Please design the support for the free end of a 1.4 m ball screw that drives a measuring gantry. It stands on a flat granite face, which takes threaded inserts wherever you want them. Heights are from that face, and lengths from the plane where the gantry's buffers strike, positive away from the gantry.

The screw's axis is 44 mm up. Its bearing is 35 mm outside and 10 mm wide, and lies from 6 to 16 mm. The journal ends at 20 mm. The other end holds the thrust, so this bearing must slide as the screw warms by up to 10 K.

Two rubber buffers, 30 mm across, hit the support 53 mm to each side of the axis, at the same height. In a crash they bring 5 kN together. A moving plate passes over at 75 mm. Clean room, 40 a year.

Two jobs set the shape: guide a bearing that floats, and stop a gantry. I mill a block of 6061-T6, 140 mm wide, 30 mm thick and 68.5 mm high. The width gives both buffers a full face, and the height leaves 6.5 mm under the moving plate.

The seat is a plain 35 H7 bore right through, with no shoulder. A 10 K rise lengthens the screw by 1400 x 11.5e-6 x 10 = 0.16 mm, and the ring just slides. Seat and foot are cut in one set-up, which holds the 44 mm.

Two M10 screws stand 104 mm apart in the middle of the thickness. The crash tips the block about its edge: 5 kN x 44 / 15 is 14.7 kN, or 7.3 kN a screw. Their heads are sunk, so that each clamps 34 mm, and 6 mm of metal remains between the counterbore and the struck face.

The model, in CadQuery:

```python
"""Y end support."""

import cadquery as cq

CLEAR = {2: 2.4, 3: 3.4, 4: 4.5, 5: 5.5, 6: 6.6, 8: 9, 10: 11, 12: 13.5}
SINK = {3: 6.5, 4: 8, 5: 10, 6: 11, 8: 15, 10: 18, 12: 20}

height = 44  # of the screw's axis
width = 140  # of housings and bearing blocks
upright_t = 30  # of the end support and the motor bracket
bolt = (10, 50, 34, 104)  # size, length, grip, distance apart
floating = (17, 35, 10, 16.2)  # deep groove bearing: bore, outside, width, circlip groove
lead = 0.5


def end_support():
    """The outer ring slides in it as the screw warms."""
    top = height + floating[1] / 2 + 7
    size, length, grip, apart = bolt
    return (
        cq.Workplane("XY")
        .box(upright_t, width, top, centered=(False, True, False))
        # A seat along X, with a lead-in at its mouth.
        .faces("<X").workplane(origin=(0, 0, height))
        .hole(floating[1])
        .faces("<X").edges("%CIRCLE").chamfer(lead)
        .edges("|X and >Z").fillet(3)
        # Clearance holes for the screws, counterbored over the heads.
        .faces(">Z").workplane(origin=(upright_t / 2, 0, top))
        .pushPoints([(0, apart / 2), (0, -apart / 2)])
        .cboreHole(CLEAR[size], SINK[size], top - grip)
    )


result = end_support()
```
